A tractor's roll bar folds forward on two posts. At each post the bar's leg is held between two cheeks; this is the inner one. Datum: the hinge axis, with x to the rear and z up.

- The post is a steel box tube, 80 mm wide (x = ±40), ending at z = −155 mm; this piece is fixed to its inner side
- A 16 mm hinge bolt passes at the datum and a 16 mm lock pin at z = −110 mm, through both cheeks and the bar
- The gas strut that balances the bar, 800 N, screws on with M8 at x = −63, z = −335 mm
- In the crushing test the bar takes 70 kN, so up to 17.5 kN on this cheek's hinge hole
- The bar swings 80° forward
- 240 a year, outdoors

The plate stands above the post like a cheek, so I weld it to the post's side over 200 mm and let it reach 35 mm above the hinge. It is 10 mm S355, cut by laser.

At the hinge hole 17,500 / (16 × 10) = 109 MPa presses on the edge, and 27 mm of metal remains above the hole. The crushing load is only one step of the roll-over test, and the sideways pushes still have to be proved on a real bar.

Both pin holes are 16.25 mm and are drilled after welding, in line with the outer plate. Otherwise the heat would shift them and the lock pin would jam.

At its foot the plate widens 43 mm forward to carry the strut's screw. The M8 thread sits there in the full 10 mm, and the post stays undrilled.

The part in CadQuery (millimetres):

```python
"""Inner cheek, drawn lying flat from the hinge axis: y here is the brief's z, and z runs through the plate's thickness."""

import cadquery as cq

BAR_X = 738
BAR_HINGE_Z = 1320

LOCK_Z = 1210
POST = (80, 60, 6)
CHEEK = 10
BAR_HOLE = 16.25
BAR_HOLES = [(BAR_X, BAR_HINGE_Z), (BAR_X, LOCK_Z)]
BAR_STRUT_FOOT = (675, 985)


def make_inner_cheek():
    front, rear, (x, z) = BAR_X - POST[0] / 2, BAR_X + POST[0] / 2, BAR_STRUT_FOOT
    shape = [(x - 20, z - 20), (rear, z - 20), (rear, 1355), (front, 1355), (front, z + 75), (x - 20, z + 15)]
    origin = (-BAR_X, -BAR_HINGE_Z, 0)
    neck = (front - BAR_X, z + 75 - BAR_HINGE_Z, CHEEK / 2)
    return (
        cq.Workplane("XY", origin=origin)
        .polyline(shape)
        .close()
        .extrude(CHEEK)
        .edges("|Z").edges("<X").fillet(18)
        .edges("|Z").edges(">Y").fillet(30)
        .edges("|Z").edges(cq.selectors.NearestToPointSelector(neck)).fillet(40)
        .faces(">Z").workplane(origin=origin)
        .pushPoints(BAR_HOLES).hole(BAR_HOLE)
        .pushPoints([BAR_STRUT_FOOT]).hole(8)
    )


result = make_inner_cheek()
```
